Cables in a vehicle's end bay have to cross a turning lift shaft. This part keeps them off it and gives them something to be tied to.

Datum: the shaft's axis, 42 mm above a steel platform; x along the shaft from the bay's middle, y across it.

- Shaft couplings, 32 mm in diameter, turn at x 46 to 96 and 209 to 259.
- A gearbox ends at x 50, and a jack begins at x 267.
- On the -y side a guide post, 40 mm thick at this height, stands at x 200, y -42. It may be set up to 4 mm off in any direction. From 70 mm above the platform it is 50 mm thick.
- On one side of the bay a switch bracket also stands there, at x 110 to 150, and reaches to y -21.
- On the +y side the platform is solid up to y 63.
- Up to a dozen cables of 3 to 11 mm cross, at x 84 to 104 and 238 to 262. A hand may press with 100 N while tying them.
- It comes off from above, for access to the couplings.
- 240 a year, indoors.

The post leaves no room for a foot on the -y side, so the bridge stands on one leg: a Z of 2 mm S235 sheet, laser-cut, folded twice and zinc-plated.

Its roof is 61 mm above the platform on the underside, 3 mm over the couplings. The web stands 23 mm from the axis, 7 mm clear of them. The roof reaches 14 mm past the axis, which leaves 8 mm to the post, or 4 mm if that is set toward it, and 7 mm to the switch bracket.

A hand's 100 N at the lip bends the roof with 100 x 37 / 133 = 28 MPa. The lip sinks by about 0.4 mm, mostly because the web bends, and stays off the couplings, so it needs no second leg.

At 200 mm it nearly fills the space between gearbox and jack. Eight 6 mm holes, 24 mm apart along the roof, take the ties. The roof ends at x 257, so the two cables at x 262 would pass beside it, over a 10 mm gap with the turning shaft below: they must be drawn in and tied with their neighbours at the last hole, x 241. Every tie's head stays on top; a strap 1.3 mm thick under the roof leaves 1.7 mm to the couplings. Two M5 screws in the foot, 150 mm apart, are reached from above. With them out, the bridge is slid 5 mm toward +y and then lifted, as the thicker part of the post may overhang the lip by 1 mm.

The model, in CadQuery:

```python
"""Cable bridge. Keeps the cables off a cross shaft; they are tied to the holes in its roof.
z = 0 is the platform, 42 mm under the shaft's axis; x = 0 is the bridge's middle, 157 mm from the bay's."""

import cadquery as cq

SKIN = 2
FOLD_R = 2  # inside radius of the folds
BRIDGE_L = 200
BRIDGE_H = 63
BRIDGE_YS = (53, 23, -14)
BRIDGE_FOOT, BRIDGE_TIES = (40, 150), range(-84, 85, 24)
CLEAR = {3: 3.4, 4: 4.5, 5: 5.5, 6: 6.6, 8: 9, 10: 11, 12: 13.5}


def edge_at(y, z):
    return cq.selectors.NearestToPointSelector((0, y, z))


toe, web, lip = BRIDGE_YS
front = [(lip, BRIDGE_H - SKIN), (web, BRIDGE_H - SKIN), (web, 0), (toe, 0)]
back = [(toe, SKIN), (web + SKIN, SKIN), (web + SKIN, BRIDGE_H), (lip, BRIDGE_H)]

bridge = (
    cq.Workplane("YZ")
    .polyline(front + back)
    .close()
    .extrude(BRIDGE_L / 2, both=True)
    .edges(edge_at(web, BRIDGE_H - SKIN) + edge_at(web + SKIN, SKIN))
    .fillet(FOLD_R)
    .edges(edge_at(web + SKIN, BRIDGE_H) + edge_at(web, 0))
    .fillet(FOLD_R + SKIN)
)

bridge = (
    bridge.copyWorkplane(cq.Workplane("XY", origin=(0, BRIDGE_FOOT[0], SKIN)))
    .pushPoints([(-BRIDGE_FOOT[1] / 2, 0), (BRIDGE_FOOT[1] / 2, 0)])
    .hole(CLEAR[5], SKIN)
)
bridge = (
    bridge.copyWorkplane(cq.Workplane("XY", origin=(0, 0, BRIDGE_H)))
    .pushPoints([(x, 0) for x in BRIDGE_TIES])
    .hole(6, SKIN)
)

result = bridge
```
